The front half of a toy robot's left arm, with its hand, closes round a shoulder shaft that swings it by ±10°. A child may also turn the arm right round, and it must then slip instead of breaking. The datum is the shoulder axis at the robot's middle plane; the rear half meets this one on the axis plane.

The shaft is 7.2 mm thick where it passes the arm's wall, between a 12 mm flange ending 37.4 out and a 9.4 mm shoulder 39.9 out. At 43 out it carries a rubber ring, 10.2 mm outside and 1.5 thick, which slips at 0.04 N m when squeezed by about a sixth; the shaft ends 45.5 out. Two 2 × 8 mm screws from the rear half arrive at (53.5 out, 40 down) and (55.3, 55 down); their heads bear 2.9 behind the joint. A third, 16 mm long, holds a shoulder cap and crosses the arm at (49, 4.2 down); its head bears 11.5 behind the joint. The arm must stay within 72 mm of the middle plane. 100,000 a year are made.

ABS mouldings in two halves let the arm close round the shaft and ring without any tool reaching inside.

The shoulder is the working part. A wall 2.1 mm thick sits in the 2.5 mm space on the shaft and locates the arm sideways, with a 7.4 mm bore. Beyond it the ring's seat is 9.7 mm across. That squeezes the 1.5 mm ring by 0.25 mm, or 17 %, so the arm follows the shaft but slips when grabbed.

Below, the shell has 1.6 mm walls. Two bosses reach 1.4 mm behind the joint into the rear half and line it up. One is in the forearm and one in the hand, so neither seam can gape. The cap's screw has its own boss, with a short 3.4 mm spigot for the rear half. A lip's rebate runs along the forearm.

Fingers and thumb form an open hook, with rounded edges for small hands. The rear half has no thumb, so the thumb's back lies bare, and a plain one on the joint plane would have square edges at the mould's parting line. Its back edges are therefore rounded by 1 mm, like those in front, and its flat lies 0.2 mm in front of the joint plane. The parting line steps 1.4 mm forward round the thumb, to where it is widest. The forearm reaches 65 mm out, inside the limit.

CAD program (build123d, mm):

```python
"""Left arm front. x points out from the robot's middle plane, y to its back and z up; the shoulder axis lies at y = 0, z = 157."""

import math
from bisect import bisect
from functools import cache
from itertools import accumulate
from build123d import *

WALL = 1.6
DRAFT = 1
RIB_DRAFT = 0.5
BOSS_DRAFT = 0.6
PLAY = 0.2
RELIEF = 0.8
PILOT = 1.6
MEDIUM = 8
BOSS = 4.4
SEAT = 1.5
SKIRT = 1.2
LIP, LIP_LAND, LIP_GAP = 0.7, 0.75, 0.1  # the stepped lip in a seam: its height, the wall that is left outside it, its play
SHOULDER_Z = 157
UPPER_ROWS = [(129, 45, 57, -6.5, 7), (137, 44.6, 57.4, -6.5, 7), (143, 44, 56.6, -7, 7), (149, 39.2, 55, -7.8, 7.8), (154, 37.8, 53.7, -8.8, 8.8),
              (160, 37.8, 52, -8.5, 8.5), (163.5, 38.7, 50, -6, 6), (165, 41, 47, -2, 2)]
FOREARM_ROWS = [(107.5, 47, 60.5, -3, 3), (108, 44.5, 63, -8.5, 7), (110, 43, 65, -11, 9), (120, 42.3, 64.6, -11.5, 10), (130, 42.6, 63.4, -10.5, 10.5),
                (134, 43.8, 62, -9, 9.5), (135.5, 45.5, 59.5, -6.5, 7), (136, 48, 56, -2.5, 2.5)]
PALM_ROWS = [(91.5, 56.5, 60.5, -2.5, 2.5), (92.5, 55, 61.7, -6.3, 6.3), (96, 53, 62.1, -7.5, 7.5), (101, 48, 62.2, -7.8, 7.5),
             (105, 48, 61.5, -7, 6.7), (113, 49, 60.5, -6, 6)]
BRACER = [(47, 112), (61, 112), (60.5, 127), (56.5, 131.5), (50.5, 131.5), (46.5, 127)]
MIDDLE_FINGER = [(53.8, 97), (61.4, 97), (61.6, 89.5, 4), (55.5, 83.6, 5), (45.5, 81, 1.9), (44, 85.6, 1.9), (51.6, 88.4, 2), (53.8, 92, 2)]
OUTER_FINGER = [(56.6, 96), (60.8, 96), (60.9, 89.8, 4), (55.2, 84.3, 5), (48.5, 82.6, 1.3), (47.5, 86, 1.3), (53.4, 87.6, 2), (56.6, 91, 2)]
THUMB = [(51, 106, 1.5), (45.8, 102.5, 3), (43.8, 96.5, 4), (44.6, 91, 1.5), (48.5, 91.6, 1.5), (48, 96.5, 2), (53, 100.5, 1.5)]
FINGER = 3.5
CAP_X = 37
CAP_SCREW = [(49, 152.8)]
ARM_SCREWS = [(53.5, 117), (55.3, 102)]
SPIGOT_D = 3.4
ARM_LIPS = [(40, 70, 111, 132)]
LEVER_D = 7.2
ARM_WALL_X = (37.6, 39.7)
RING_X = 43
RING_SEAT = 9.7
ADD = Mode.ADD
CUT = Mode.SUBTRACT
TOOL = Mode.PRIVATE
X = Plane.YZ
Y = Plane.XZ


def at(plane, place):
    """The sketch plane at that coordinate of its axis."""
    return plane.offset(-place if plane is Y else place)


def shape(points, r=0, grow=0):
    """A polygon through (u, v) or (u, v, corner radius), with its sides moved out by grow."""
    flat = [Vector(p[0], p[1]) for p in points]
    turn = math.copysign(1, sum(a.cross(b).Z for a, b in zip(flat, flat[1:] + flat[:1])))
    corners = []
    for k, point in enumerate(points):
        a, b = (flat[k] - flat[k - 1]).normalized(), (flat[(k + 1) % len(flat)] - flat[k]).normalized()
        radius = point[2] if len(point) > 2 else r
        radius = radius and max(radius + grow * math.copysign(1, turn * a.cross(b).Z), 0.4)
        corners.append((flat[k] + (a + b).cross(Vector(0, 0, turn)) * grow / (1 + a.dot(b)), radius))
    with BuildSketch(mode=TOOL) as sketch:
        Polygon(*[(c.X, c.Y) for c, _ in corners][:: int(turn)], align=None)
        for corner, radius in corners:
            if radius:
                fillet(sketch.vertices().sort_by_distance(corner)[0], radius)
    return sketch.sketch


def rect(u0, u1, v0, v1, r=0, grow=0):
    return shape([(u0, v0), (u1, v0), (u1, v1), (u0, v1)], r, grow)


def pad(sketch, plane, start, end, mode=ADD, taper=DRAFT, edge=0):
    """Extrudes the sketch along the plane's axis; it narrows from start to end by the draft, and its far edge may be rounded."""
    frame = Plane(at(plane, start).origin, plane.x_dir, Vector(*map(abs, plane.z_dir)) * math.copysign(1, end - start))
    solids = []
    for face in (frame.location.inverse() * (at(plane, start) * sketch)).faces():
        with BuildPart(mode=TOOL) as feature:
            extrude(face, abs(end - start), dir=(0, 0, 1))
            if taper:
                draft(feature.faces().filter_by(Plane.XY, reverse=True), Plane.XY, taper)
            if edge:
                fillet(feature.edges().group_by(Axis.Z)[-1], edge)
        solids.append(frame.location * feature.part)
    return place(solids, mode)


def pin(places, d, plane, start, end, mode=ADD, taper=0, lead=0):
    """Round bosses, pegs or holes, of diameter d at start. lead: a chamfer at a peg's tip or a hole's mouth."""
    length, way = abs(end - start), Vector(*map(abs, plane.z_dir)) * math.copysign(1, end - start)
    r, tip = d / 2, d / 2 - length * math.tan(math.radians(taper))
    mouth = [(r + lead, 0), (r, lead)] if lead and mode is CUT else [(r, 0)]
    nose = [(tip, length - lead), (tip - lead, length)] if lead and mode is not CUT else [(tip, length)]
    one = revolve(Y * shape([(0, 0), *mouth, *nose, (0, length)]), Axis.Z, mode=TOOL)
    return place([Plane(at(plane, start).from_local_coords(p), z_dir=way).location * one for p in places], mode)


def spun(profile, plane, centre=(0, 0), mode=ADD, side=0, seam=0):
    """Revolves (radius, place along the plane's axis) about that axis. side: only the half before (-1) or behind (1) y = seam."""
    way = Vector(*map(abs, plane.z_dir))
    frame = Plane(plane.from_local_coords(centre), x_dir=(0, 0, 1) if plane is X else (1, 0, 0), z_dir=way)
    solid = frame.location * revolve(Y * shape(profile), Axis.Z, mode=TOOL)
    return place(solid & beside(side, seam) if side else solid, mode)


def beside(side, seam=0):
    """All that lies before (-1) or behind (1) y = seam."""
    return Solid.make_box(400, 200, 400, Plane((-200, seam - 200 * (side < 0), -100)))


def place(solids, mode):
    """Applies a feature to the piece that is being built, or hands it back as a tool."""
    solids = [s for part in (solids if isinstance(solids, list) else [solids]) for s in part.solids()]
    if mode is not TOOL:
        add(solids, mode=mode)
    return Part(solids)


def pilot(places, plane, mouth, end):
    pin(places, PILOT, plane, mouth, end, CUT, BOSS_DRAFT, lead=0.3)


UPRIGHT = Plane(origin=(0, 0, 0), x_dir=(0, 0, 1), z_dir=(0, 1, 0))  # rows: z, x from, x to, front, back


def station(s, u0, u1, v0, v1, n0, n1, mid, slope, side):
    """The outline at station s: u0 to u1 wide at mid, v0 to v1 deep, n0 and n1 full (2 an ellipse, 6 nearly square). It leans in from mid by slope."""
    u, half, edges = (u0 + u1) / 2, (u1 - u0) / 2, []
    for deep, power in ((v1 - mid, n1), (v0 - mid, n0)):
        lean = min(slope * abs(deep), 0.6 * half)
        turns = [k * math.pi / 200 for k in range(201)]
        rise = [math.sin(t) ** (2 / power) if 0 < k < 200 else 0 for k, t in enumerate(turns)]
        fine = [(u + (half - lean * r) * math.copysign(abs(math.cos(t)) ** (2 / power), math.cos(t)), mid + deep * r) for t, r in zip(turns, rise)]
        run = [0, *accumulate(map(math.dist, fine, fine[1:]))]
        points = [Vector(s, *between(fine, run, run[-1] * k / 16)) for k in range(17)]
        ways = [Vector(0, -lean, way * deep).normalized() * (run[-1] / 16) for way in (1, -1)]
        edges.append(Edge.make_spline(points, ways, parameters=list(range(17)), scale=False))
    return Wire([edges[side < 0], Edge.make_line((s, u0, mid), (s, u1, mid))] if side else edges)


def between(rows, run, s):
    k = min(bisect(run, s), len(run) - 1)
    t = (s - run[k - 1]) / (run[k] - run[k - 1])
    return [a + (b - a) * t for a, b in zip(rows[k - 1], rows[k])]


def stride(a, b):
    return math.hypot(b[0] - a[0], max(abs(q - p) for p, q in zip(a[1:5], b[1:5])))


def flowing(rows):
    """Close rows on curves that pass through the given ones and never overshoot them."""
    steps = list(map(stride, rows, rows[1:]))
    rates = [[(q - p) / h for p, q in zip(a, b)] for a, b, h in zip(rows, rows[1:], steps)]
    slopes = [rates[0], *([2 * p * q / (p + q) if p * q > 0 else 0 for p, q in zip(a, b)] for a, b in zip(rates, rates[1:])), rates[-1]]
    out = []
    for k, h in enumerate(steps):
        for t in (i / math.ceil(5 * h) for i in range(math.ceil(5 * h))):
            out.append([(1 + 2 * t) * (1 - t) ** 2 * a + t * (1 - t) ** 2 * h * p + t * t * (3 - 2 * t) * b + t * t * (t - 1) * h * q
                        for a, b, p, q in zip(rows[k], rows[k + 1], slopes[k], slopes[k + 1])])
    return [*out, list(rows[-1])]


def sunk(rows, wall):
    """The rows of the surface that lies wall inside the given one (outside, if negative)."""
    way, out = math.copysign(1, wall), []
    for row in rows:
        near = [(r, math.sqrt(wall**2 - (r[0] - row[0]) ** 2)) for r in rows if abs(r[0] - row[0]) < abs(wall)]
        sizes = [sign * way * max(sign * way * r[i] + reach for r, reach in near) for i, sign in ((1, 1), (2, -1), (3, 1), (4, -1))]
        if rows[0][0] + wall <= row[0] <= rows[-1][0] - wall and min(sizes[1] - sizes[0], 2 * (row[7] - sizes[2]), 2 * (sizes[3] - row[7])) > 1.6:
            out.append([row[0], *sizes, *row[5:]])
    return out


@cache
def body(rows, wall=0, side=0, plane=UPRIGHT, taper=1.5, step=2):
    """A smooth solid through rows (station, from, to, front, back, fullness in front, fullness behind, widest line), or the room that lies wall inside it.
    side: -1 or 1 gives only what lies before or behind the widest line; a room reaches past it, so that a half shell is the one less the other."""
    fine = sunk(flowing(rows), wall) if wall else flowing(rows)
    run = [0, *accumulate(map(stride, fine, fine[1:]))]
    count = max(round(run[-1] / step), 14)
    even = [between(fine, run, run[-1] * k / count) for k in range(count + 1)]
    wires = []
    for k, row in enumerate(even):
        a, b = even[max(k - 1, 0)], even[min(k + 1, count)]
        steep = min(math.hypot(1, max(abs(b[1] - a[1]), abs(b[2] - a[2])) / (b[0] - a[0])), 4)
        wires.append(plane * station(*row[:7], row[7] - 0.3 * side * (wall > 0), math.tan(math.radians(taper)) * steep, side))
    return Solid.make_loft(wires)


def spread(rows, mid=0, n=(3, 3)):
    """Full rows from (station, from, to, front, back), with the widest line after them where it differs from mid."""
    return tuple((*row[:5], *n, row[5] if len(row) > 5 else mid) for row in rows)


def seam(rows, wall):
    """The outline, in a body's seam, of the room that lies wall inside it."""
    fine = sunk(flowing(rows), wall)
    with BuildSketch(mode=TOOL) as sketch:
        with BuildLine():
            sides = [Spline([(row[k], row[0]) for row in (*fine[:-3:5], fine[-1])]) for k in (1, 2)]
            for end in (0, 1):
                Line(sides[0] @ end, sides[1] @ end)
        make_face()
    return sketch.sketch


def lip(rows, zones, side, y=0, mode=None):
    """The stepped joint of two half shells, inside the zones: a lip on the rear one (1), its rebate in the front one (-1)."""
    outer, inner, play = (LIP_LAND + LIP_GAP, WALL - LIP_GAP, 0) if side > 0 else (LIP_LAND, WALL + 0.5, LIP_GAP)
    with BuildSketch(mode=TOOL) as band:
        add(seam(rows, outer))
        add(seam(rows, inner), mode=CUT)
    return pad(band.sketch & Sketch([rect(*zone, grow=play) for zone in zones]), Y, y, y - LIP - play, mode or (ADD if side > 0 else CUT), 0)


def raised(rows, sketch, start, end, side=0, height=RELIEF, plane=Y, **how):
    """A plate that stands proud of a body inside an outline."""
    return body(rows, -height, side, **how) & pad(sketch, plane, start, end, TOOL)


UPPER_ARM, FOREARM, PALM = spread(UPPER_ROWS, n=(3.5, 3.5)), spread(FOREARM_ROWS, n=(3.4, 3.4)), spread(PALM_ROWS, n=(3.6, 3.6))


def arm_bores(mode=CUT):
    neck, seat = LEVER_D / 2 + PLAY / 2, RING_SEAT / 2
    return spun([(0, CAP_X - 1), (neck, CAP_X - 1), (neck, ARM_WALL_X[1]), (seat, ARM_WALL_X[1] + 0.05), (seat, RING_X + 3), (0, RING_X + 3)],
                X, (0, SHOULDER_Z), mode)


def arm_shell(side):
    """The half of an arm with two fingers, hollowed, and with the seats for the shoulder shaft and its ring."""
    for rows in (UPPER_ARM, FOREARM, PALM):
        add(body(rows, side=side))
    add(raised(FOREARM, shape(BRACER, 1.5), side * 3, side * 15, side, 0.6))
    pad(shape(MIDDLE_FINGER), Y, 0, side * FINGER, taper=2, edge=1)
    pad(shape(OUTER_FINGER), Y, 0, side * 2 * FINGER, edge=0.9)
    if side < 0:
        with BuildPart(mode=TOOL) as thumb:  # its back is bare, so it is rounded at both ends, and the mould parts where it is widest
            for end in (-1.6 * FINGER, -PLAY):
                pad(shape(THUMB), Y, -0.4 * FINGER, end, taper=2, edge=1)
        add(thumb.part)
    for rows in (UPPER_ARM, FOREARM, PALM):
        add(body(rows, WALL, side), mode=CUT)
    lip(FOREARM, ARM_LIPS, side)
    spun([(0, ARM_WALL_X[0] - 0.1), (6.2, ARM_WALL_X[0] + 0.05), (6.2, ARM_WALL_X[1] - 0.1), (0, ARM_WALL_X[1] + 0.05)], X, (0, SHOULDER_Z), side=side)
    add(pad(rect(RING_X - 1.9, RING_X + 1.9, SHOULDER_Z - 7.3, SHOULDER_Z + 10), Y, side * 12, 0, TOOL, RIB_DRAFT) & body(UPPER_ARM, WALL / 2))


@cache
def make_left_arm_front():
    joint = SKIRT + PLAY
    with BuildPart() as shell:
        arm_shell(-1)
        for spot, rows in zip(ARM_SCREWS, (FOREARM, PALM)):
            add(pin([spot], BOSS, Y, joint, -15, TOOL, -BOSS_DRAFT) & body(rows, WALL / 2))
        add(pin(CAP_SCREW, BOSS, Y, 0, -15, TOOL, -BOSS_DRAFT) & body(UPPER_ARM, WALL / 2))
        pin(CAP_SCREW, SPIGOT_D, Y, 0, SKIRT - PLAY, lead=0.2)
        pilot(ARM_SCREWS, Y, joint, joint + SEAT - MEDIUM - 0.6)
        pin(CAP_SCREW, PILOT, Y, SKIRT, -6, CUT, BOSS_DRAFT)
        arm_bores()
    return shell.part


result = make_left_arm_front()
```
